Floor plate of a hotel delivery robot, underside 39 mm above ground. Millimetres from its centre, y forward.

- Wheels: 140 diameter, 52 wide, at (±170, 0), axles 70 above ground. They rock −8° to 6° about pins at y 68, 92 above ground, and must draw out sideways.
- Castors sweep radius 56 at (±96, −146) and (±70, 156); the latter also move ±7 in y.
- Battery 110 × 170, central, leaves downward; room for its lead, 28 × 14, at (55, −66).
- M6 from below: (0, ±165), (±154, ±92), (±128, −60).
- Rocker mounts (±116, 68), 130 N each: M6 at offsets ±(10, 10), 5 mm dowels at ±(10, −10).
- M6 studs: (±116, −36), (±116, 99).
- M4 threads: (±22, ±99), (±66, ±46), (±60, ±30), (±182, ±120), (±46, −212), (±26, 215).
- Hose, 8: (−30, −190).
- Cover ribs end at radius 227.4 and lean on the plate when knocked.

Mopped floors. 3,000 yearly.

Everything here is holes and cut-outs in one plane, so I laser-cut a flat plate and powder-coat it against mop water. Mild steel suits it: weight this low steadies the robot. At 4 mm thick, an M6 stud gets four turns of thread and an M4 screw nearly six, so no nuts are needed.

The outline is a disc of 227 mm radius, 0.4 mm inside the cover ribs, so a knock soon reaches the plate. The wheel wells start at x = 140, 4 mm from the hub, and are 148 mm long, which leaves about 4 mm at the lowest swing. They run out to the rim, so a wheel draws out sideways.

The castor wells are 116 mm wide, and the front pair is stretched by 7 mm each way. They break through the rim too, and the corners left there are rounded 3 mm. The battery opening has 0.7 mm of play all round, with a notch for the lead. The dowel holes are reamed; they and the threads are plugged while the plate is coated, since powder some 0.08 mm thick would close them.

The laser leaves every edge square. Powder thins out on a sharp edge and mop water would start rust there, so the outline and the battery opening are broken by 0.3 mm on both faces before coating.

CAD program (build123d, mm):

```python
"""Base plate."""

import math
from build123d import *

CLEAR = {3: 3.4, 4: 4.5, 5: 5.5, 6: 6.6}  # ISO 273 clearance holes
WALL = 3
HEM_Z = 36
SKIRT_TABS = {side: [(-182, 120), (-x, y), (x, y), (182, 120)] for side, x, y in ((-1, 46, 212), (1, 26, 215))}  # screws of the cover's rear half (-1) and front half (1), beside the castor wells
PLATE_T = 4
BASE_Z, BASE_R = HEM_Z + WALL, 227
BASE_EDGE = 0.3  # outline and battery opening are broken so far on both faces, so that powder covers them
CASTOR_X, CASTOR_Y, CASTOR_WELL_D = 96, 146, 116  # the rear pair
LEAD_X, LEAD_Y, LEAD_SWING = 70, 156, 7  # the lead pair, which swings so far each way with the rockers
BRIDGE_POSTS = [(-154, 92), (0, 165), (154, 92)]
LEAD_POSTS, DOCK_POSTS = BRIDGE_POSTS, [(-x, -y) for x, y in BRIDGE_POSTS]
POSTS = LEAD_POSTS + DOCK_POSTS
BATTERY, BATTERY_STOP_Y = (110, 170, 115), 30
BATTERY_LEAD_Y = -66
HATCH_SCREWS = [(x, y) for x in (-66, 66) for y in (-46, 46)]
COVER_SCREW_X = 22
COVER_SCREWS = [(x, y) for x in (-COVER_SCREW_X, COVER_SCREW_X) for y in (-99, 99)]
BUFFER_D = 10
WHEEL_WELL_X, WHEEL_WELL_L = 140, 148  # open to the rim, so that a motor draws out of its loosened clamp
ROCKER_X = 116
ROCKER_Y = 68
FORK_SCREWS = [(-10, -10), (10, 10)]
FORK_DOWELS = [(-10, 10), (10, -10)]
DOWEL_D = 5
STOP_YS = (-36, 99)
FORKS = [(-ROCKER_X, ROCKER_Y), (ROCKER_X, ROCKER_Y)]
ROCKER_STOPS = [(x, y) for x, _ in FORKS for y in STOP_YS]
SHELF_POSTS = [(-128, -60), (128, -60)]
HOSE_D = 8
HOSE_WAY = (-30, -190)


def level(z):
    return Plane.XY.offset(z)


def holes(d, spots):
    """Cuts round holes in the sketch that is being drawn."""
    with Locations(*spots):
        Circle(d / 2, mode=Mode.SUBTRACT)


def grid(pitch_x, pitch_y, x=0, y=0):
    return [(x + i * pitch_x / 2, y + j * pitch_y / 2) for i in (-1, 1) for j in (-1, 1)]


def shifted(spots, x, y):
    return [(u + x, v + y) for u, v in spots]


def battery_stops():
    return grid(BATTERY[0] + BUFFER_D, 2 * BATTERY_STOP_Y)


def under_forks(spots):
    return [spot for x, y in FORKS for spot in shifted(spots, x, y)]


with BuildPart() as plate:
    with BuildSketch(level(BASE_Z)) as outline:
        Circle(BASE_R)
        with Locations((-BASE_R, 0), (BASE_R, 0)):
            RectangleRounded(2 * (BASE_R - WHEEL_WELL_X), WHEEL_WELL_L, 12, mode=Mode.SUBTRACT)
        holes(CASTOR_WELL_D, [(-CASTOR_X, -CASTOR_Y), (CASTOR_X, -CASTOR_Y)])
        with Locations((-LEAD_X, LEAD_Y), (LEAD_X, LEAD_Y)):
            SlotCenterToCenter(2 * LEAD_SWING, CASTOR_WELL_D, rotation=90, mode=Mode.SUBTRACT)
        fillet([v for v in outline.vertices() if math.hypot(v.X, v.Y) > BASE_R - 0.1], 3)
        RectangleRounded(BATTERY[0] + 1.4, BATTERY[1] + 1.4, 4, mode=Mode.SUBTRACT)  # the battery and its lead come out downward
        with Locations((BATTERY[0] / 2, BATTERY_LEAD_Y)):
            SlotOverall(28, 14, mode=Mode.SUBTRACT)
        holes(CLEAR[6], POSTS + SHELF_POSTS + under_forks(FORK_SCREWS))
        holes(DOWEL_D, under_forks(FORK_DOWELS))  # H7
        holes(6, ROCKER_STOPS)
        holes(HOSE_D + 0.5, [HOSE_WAY])
        holes(4, COVER_SCREWS + HATCH_SCREWS + battery_stops() + [(x, side * y) for side in (-1, 1) for x, y in SKIRT_TABS[side]])
    extrude(amount=PLATE_T)
    levels = plate.edges().group_by(Axis.Z)
    chamfer([e for e in levels[0] + levels[-1] if not e.is_closed], BASE_EDGE)  # all but the round holes

result = plate.part
```
